- One of a pair that carries a transformer's four transport rollers on a crossbar while they aren't in use.
- Datum: the skid's flat top, directly below the crossbar's front face. "Forward" is away from the tank.
- Skid: a 14 mm hole 75 forward of the datum, for an M12 bolt. The skid is 120 wide and ends 130 forward.
- Crossbar: 4 thick, upright, its front face at 0, with a 13 mm hole 45 above the skid for an M12 bolt.
- Cooling fins start 120 above the skid.
- Weight on each bracket: 75 N, acting 70 forward of the crossbar's face. Allow three times that for road shocks.
- Outdoors, in rain.
- 2,000 needed yearly.

Two faces at right angles, one bolt in each: a folded angle does it. I cut it by laser from 5 mm S235, fold it once and zinc plate it against rain.

The load hangs almost over the skid bolt, so the foot sees little bending near that bolt, and the upright sees most. With road shocks the moment is 225 N x 70 mm = 15.8 N·m. At the 13 mm hole a 46 wide upright has 33 x 5²/6 = 138 mm³ left, which gives 115 MPa against a yield of 235.

The foot is 95 long and the upright 64 high, so each hole has about 20 mm of plate beyond its centre and the M12 washers sit fully on the metal. The inside bend radius equals the thickness.

CAD program (build123d, mm):

```python
"""Stowage bracket."""

from build123d import *

CLEAR = {4: 4.5, 5: 5.5, 6: 6.6, 8: 9, 10: 11, 12: 13, 16: 17.5, 20: 21}
TRACK = 550  # roller or anchor holes, both ways
SKID_H = 50
ROLLER_Z = 95
STOW_Y = -200
BRACKET_W, BRACKET_H, BRACKET_L, BRACKET_T = 46, 64, 95, 5


def outline(points, plane=Plane.XZ):
    """A closed outline through (u, v) or (u, v, corner radius)."""
    with BuildSketch(plane) as sketch:
        with BuildLine():
            Polyline(*[point[:2] for point in points], close=True)
        make_face()
        for u, v, radius in [point for point in points if len(point) == 3]:
            fillet(sketch.vertices().sort_by_distance((u, v))[0], radius)
    return sketch.sketch


def bent(line, thickness, plane, inside=None):
    """The section of sheet that follows a middle line; its inside radii are one thickness, or as given."""
    points, inside = [Vector(point) for point in line], inside or thickness
    ways = [(b - a).normalized() for a, b in zip(points, points[1:])]
    left, right = [], []
    for point, before, after in zip(points, ways[:1] + ways, ways + ways[-1:]):
        shift = Vector(0, 0, 1).cross(before + after) * (thickness / 2 / (1 + before.dot(after)))
        turn = before.cross(after).Z
        for side, sign in ((left, 1), (right, -1)):
            corner = point + shift * sign
            radius = [inside if turn * sign > 0 else inside + thickness] if abs(turn) > 1e-6 else []
            side.append((corner.X, corner.Y, *radius))
    return outline(left + right[::-1], plane)


middle = BRACKET_T / 2
with BuildPart() as bracket:
    extrude(bent([(-BRACKET_L, middle), (-middle, middle), (-middle, BRACKET_H)], BRACKET_T, Plane.YZ), BRACKET_W / 2, both=True)
    with Locations(Pos(0, -TRACK / 2 - STOW_Y), Plane.XZ * Pos(0, ROLLER_Z - SKID_H)):
        Hole(CLEAR[12] / 2)

result = bracket.part
```
